Between each wheel bearing of a tracked mower and the wall of its track beam there is a gap of 20 mm, which this part must hold open. It sits over a fixed axle sleeve of 19.98 mm diameter and presses on the bearing's inner ring, 20 mm in bore and 28.6 mm outside, while its other end bears on a steel wall that may have a 13 mm wide slot running right across it. An M12 bolt through the axle clamps the whole stack with 20 kN; the place is wet and muddy, nothing here turns, and 6,000 are needed a year.

This is a plain ring in compression, turned and parted off in S235 and zinc plated against the wet.

The length is 20 mm, with square ends, since it sets the wheel's place in the beam. The outside diameter is 25 mm. That stays 1.8 mm inside the inner ring's edge all round, so the spacer can't rub on the seal or the outer ring. The 20.5 mm bore slides over the axle sleeve with 0.5 mm of play.

The section is 161 mm², so 20 kN gives 124 MPa. Where the slot crosses the end face, about 98 mm² still bears, at 204 MPa. That is below the 235 MPa yield, but not by much. For the same reason the ends have no chamfers, which would take bearing area away.

CAD program (OpenSCAD, mm):

```openscad
// Outer spacer.

$fn = 96;

eps = 0.01;

bearing_w = 14;
spacer_d = 25;
spacer_bore = 20.5;
middle_spacer = 8;
beam_gap = 76;
outer_spacer = (beam_gap - middle_spacer) / 2 - bearing_w;

module tube(outside, bore, length) {
    difference() {
        cylinder(d = outside, h = length);
        translate([0, 0, -eps])
            cylinder(d = bore, h = length + 2 * eps);
    }
}

tube(spacer_d, spacer_bore, outer_spacer);
```
